Behind each front rotor a cast neck houses the motor controller and is open underneath. Close it. Zero is the middle of its four M4 threads, on the flat rim; x points toward the rotor.

The threads are at x ±35, y ±32 mm. The rim runs from x -64 to +51 and is 79 mm wide; from x -42 its sides turn in by 23° toward the arm tube. At that end the tube's round socket stands across the neck and reaches 15 mm below the rim; the other end opens into the rotor's housing, from which the lamp lead comes. The controller's fins end 3 mm above the rim, and a capped socket faces down at x 2. A 3.5 mm lamp lead runs 6 mm below the rim and leaves sideways at x -54, 3 mm below the rim, on the left or the right depending on the arm.

When the arm is folded the neck lies over the frame, so stay within 30 mm below the rim. Rotor wash blows through, rain and spray get in, and both must get out. It carries no load but shakes with the rotor. 6,000 a year, one version for both arms.

Nothing loads this closure, but it has a shaped outline and several openings, so I mould it in PA6-GF30 with a 2.2 mm wall.

It is a tray 17 mm deep. That leaves about 18 mm between the controller's fins and the floor for the lamp lead and the socket's cap, and stays well inside the 30 mm allowed. Its sides follow the neck and turn in with it toward the tube, and its long edges are well rounded. It needs no end walls: the tube's socket stands across one end, and the lamp lead comes in through the other.

The four M4 screws go in from below. Their heads sit in 8.2 mm wells sunk into the rounded edges, each clamping 3 mm of plastic, so nothing stands out under the neck.

Four slots, 6 x 36 mm, cross the floor and let out air and water. Near the tube both side walls have a notch 5.5 mm deep for the lamp lead. Only one is used on each arm, but with both the same tray fits left and right. The notches are open at the rim, so the lead is laid in and not threaded.

The model, in build123d:

```python
"""Neck floor."""

import math
from functools import cache
from build123d import *

X, Y, Z = Vector(1, 0, 0), Vector(0, 1, 0), Vector(0, 0, 1)
SIDES = (-1, 1)
CUT = Mode.SUBTRACT
TUBE_SHORT = 194
BAND_DRAFT = 3
NECK_W, NECK_R, NECK_ROOF, NECK_SEAM, NECK_TAPER, NECK_DRAFT, NECK_FRONT = 80, 16, 31, -14, -168, 1.2, -75
FIN_PITCH = 14
FINS = 7
NECK_WALL = 3
POD_WALL = 2.2
BELLY_SCREWS = [(x, 32 * s, NECK_SEAM) for x in (-161, -91) for s in SIDES]
LAMP_X = -180
LAMP_LEAD = -17


def tan(degrees):
    return math.tan(math.radians(degrees))


def level(z):
    return Plane.XY.offset(z)


def outline(points, plane=Plane.XY):
    """A face through the corners (u, v) or (u, v, radius)."""
    corners, ends, edges = [Vector(p[0], p[1]) for p in points], [], []
    for k, (p, here) in enumerate(zip(points, corners)):
        back, on = (corners[k - 1] - here).normalized(), (corners[(k + 1) % len(points)] - here).normalized()
        r, half = p[2] if len(p) > 2 else 0, math.radians(back.get_angle(on)) / 2
        ends.append((here + back * r / math.tan(half), here + (back + on).normalized() * (r / math.sin(half) - r), here + on * r / math.tan(half)) if r else (here,))
    for before, corner in zip(ends[-1:] + ends, ends):
        if (before[-1] - corner[0]).length > 1e-6:
            edges.append(Edge.make_line(before[-1], corner[0]))
        if len(corner) > 1:
            edges.append(Edge.make_three_point_arc(*corner))
    if sum(a.cross(b).Z for a, b in zip(corners, corners[1:] + corners)) < 0:
        return outline(points[::-1], plane)
    return plane * Face(Wire(edges))


def oblong(u0, u1, v0, v1, r=0, plane=Plane.XY):
    return outline([(u0, v0, r), (u1, v0, r), (u1, v1, r), (u0, v1, r)], plane)


def crosswise(side, half=150):
    """A side view of (x, z), drawn out to both sides."""
    return Solid.extrude(outline(side, Plane.XZ.offset(half)), Y * 2 * half)


def peg(at, along, d, length, draft=0, mode=Mode.ADD):
    """A round boss or hole that narrows by its draft along its length."""
    plane = Plane(at, z_dir=along)
    add(Solid.make_cone(d / 2, d / 2 - length * tan(draft), length, plane) if draft else Solid.make_cylinder(d / 2, length, plane), mode=mode)


def faceted(planes, r, inset=0):
    """The body inside these planes with its edges rounded to r, less a wall of inset."""
    core = Pos(-1500, -1500, -1500) * Solid.make_box(3000, 3000, 3000)
    for plane in planes:
        core = core.split(plane.offset(-r), Keep.BOTTOM)
    return core.offset_3d(None, r - inset, kind=Kind.ARC)


TUBE_SEAT = Plane(X * (NECK_WALL - TUBE_SHORT), z_dir=X.rotate(Axis.Y, NECK_DRAFT))


@cache
def neck_skin(high, inset):
    """The upper half of the neck, run on below the tube's axis. It narrows toward the tube."""
    sides = [Plane((NECK_TAPER, s * NECK_W / 2, 0), z_dir=Y.rotate(Axis.X, NECK_DRAFT).rotate(Axis.Z, 90 - s * (90 - turn))) for s in SIDES for turn in (0, 23)]
    ends = [Plane.YZ, Plane(X * (NECK_TAPER - 52), z_dir=-X), Plane(-Z * 80, z_dir=-Z)]
    return faceted([level(high), Plane((NECK_TAPER, 0, high), z_dir=Z.rotate(Axis.Y, -11)), *sides, *ends], NECK_R, inset)


TRAY_ENDS = [Plane((x, 0, NECK_SEAM), z_dir=s * X.rotate(Axis.Y, BAND_DRAFT)) for s, x in ((1, TUBE_SEAT.origin.X + 0.6), (-1, NECK_FRONT))]


@cache
def tray_skin(depth, inset):
    """The neck below its seam, open at both ends."""
    return neck_skin(depth, inset).mirror(Plane.XY).split(level(NECK_SEAM), Keep.BOTTOM).split(TRAY_ENDS[0]).split(TRAY_ENDS[1])


def tray_room(depth, wall):
    with BuildPart() as room:
        add(tray_skin(depth, wall))
        for x, y, _ in BELLY_SCREWS:
            extrude(oblong(x - 6.2, x + 6.2, y - math.copysign(6.2, y), math.copysign(50, y), 6, level(NECK_SEAM)), -depth, taper=-2, mode=CUT)
    return room.part


def screw_wells():
    """The heads of the tray's screws lie sunk in its rounded edges."""
    for x, y, _ in BELLY_SCREWS:
        peg((x, y, NECK_SEAM), -Z, 4.5, 3, -3, CUT)
        peg((x, y, NECK_SEAM - 3), -Z, 8.2, 21, -2, CUT)


def lamp_notch():
    """For the lamp's lead."""
    return crosswise([(LAMP_X + 3, NECK_SEAM), (LAMP_X + 2.5, LAMP_LEAD - 2.5, 2.2), (LAMP_X - 2.5, LAMP_LEAD - 2.5, 2.2), (LAMP_X - 3, NECK_SEAM)], 45)


@cache
def make_neck_floor():
    """Closes the neck of a front arm. The origin is where the axes of tube and rotor cross; the brief's zero lies at x -126, z -14."""
    with BuildPart() as floor:
        add(tray_skin(NECK_ROOF, 0))
        add([tray_room(NECK_ROOF, POD_WALL), lamp_notch()], mode=CUT)
        screw_wells()
        for k in range(1, FINS - 2):
            x = NECK_TAPER + FIN_PITCH * (k + 0.5)
            extrude(oblong(x - 3, x + 3, -18, 18, 2.5, level(4 - NECK_ROOF)), -5, taper=-3, mode=CUT)
    return floor.part


result = make_neck_floor()
```
